A moulding finishes the top of a display cabinet along its right side and turns the front corner into a matching length across the front. The side is flat, 450 mm deep from front to back. Its four clearance holes for 3.5 × 30 mm screws, driven from inside through 18 mm of plywood, lie 48 mm below the cabinet's top and 75, 175, 275 and 375 mm from its front. The moulding may come down 161 mm from the top, where the door opening starts, and stand out 67.5 mm, as the 700 mm wide case may grow to 835 mm over both mouldings. It carries only itself. The style is traditional, the surface painted, and humidity ranges from 35 to 65 %. With 400 cabinets a year, the front and both sides should share one section.

One moulded pine section, 128 mm high with a flat back, serves all three lengths; this one is cut off and drilled in a jig. It steps out from 3 mm at the foot to a 16 mm band, then through a swell of R50 and a hollow of R60 to 66 mm at the top.

The front end is mitred at 45°, so the outer edge runs 66 mm past the side's front corner. The rear end is square, flush with the cabinet's back.

Pine this high swells and shrinks noticeably against plywood. So only the mitre is glued, and all four screws sit in one line, 80 mm above the foot, from which the wood can move up and down. The pilots are 2.5 mm wide and 16 mm deep. The screws reach 12 mm in, where the section is about 40 mm thick, so nothing shows outside.

The part in FreeCAD (millimetres):

```python
"""Right crown.

x runs from front to rear, with 0 at the middle of the side's depth;
the back lies on y = 0 and the foot on z = 0, 128 below the cabinet's top.
"""

import math

import FreeCAD as App
import Part
from FreeCAD import Vector

DEPTH = 450
FRAME_T = 40
CROWN_H = 128
LONG_SCREW = (3.5, 55)
PILOT = {3: 2, 3.5: 2.5}
RETURN_HOLES = (-150, -50, 50, 150)
CROWN_HOLE = 80

length = DEPTH
out = 66
left, right = -(length / 2 + out), length / 2


def point(u, z):
    """Point of the section, u out from the back and z up."""
    return Vector(-length, -u, z)


def line(start, end):
    return Part.LineSegment(point(*start), point(*end)).toShape()


def arc(start, end, radius):
    """Minor arc; it bulges to the left of its run if radius > 0, else to the right."""
    du, dz = end[0] - start[0], end[1] - start[1]
    chord = math.hypot(du, dz)
    sag = abs(radius) - math.sqrt(radius**2 - (chord / 2) ** 2)
    sag = math.copysign(sag, radius)
    middle = (
        (start[0] + end[0]) / 2 - dz / chord * sag,
        (start[1] + end[1]) / 2 + du / chord * sag,
    )
    return Part.Arc(point(*start), point(*middle), point(*end)).toShape()


section = Part.Face(
    Part.Wire(
        [
            line((0, 0), (3, 0)),
            arc((3, 0), (16, 12), 14),
            line((16, 12), (16, 52)),
            arc((16, 52), (36, 74), -50),
            arc((36, 74), (59, 98), 60),
            line((59, 98), (59, 105)),
            arc((59, 105), (out, 112), 7),
            line((out, 112), (out, CROWN_H)),
            line((out, CROWN_H), (0, CROWN_H)),
            line((0, CROWN_H), (0, 0)),
        ]
    )
)

plan = [(left, -out), (right, -out), (length / 2, 0), (-length / 2, 0)]
mitred = Part.Face(
    Part.makePolygon([Vector(x, y, -length) for x, y in plan + plan[:1]])
).extrude(Vector(0, 0, 2 * length))

pilots = [
    Part.makeCylinder(
        PILOT[LONG_SCREW[0]] / 2,
        LONG_SCREW[1] - FRAME_T + 1,
        Vector(x, 0, CROWN_HOLE),
        Vector(0, -1, 0),
    )
    for x in RETURN_HOLES
]

result = section.extrude(Vector(2 * length, 0, 0)).common(mitred).cut(pilots)
Part.show(result)
```
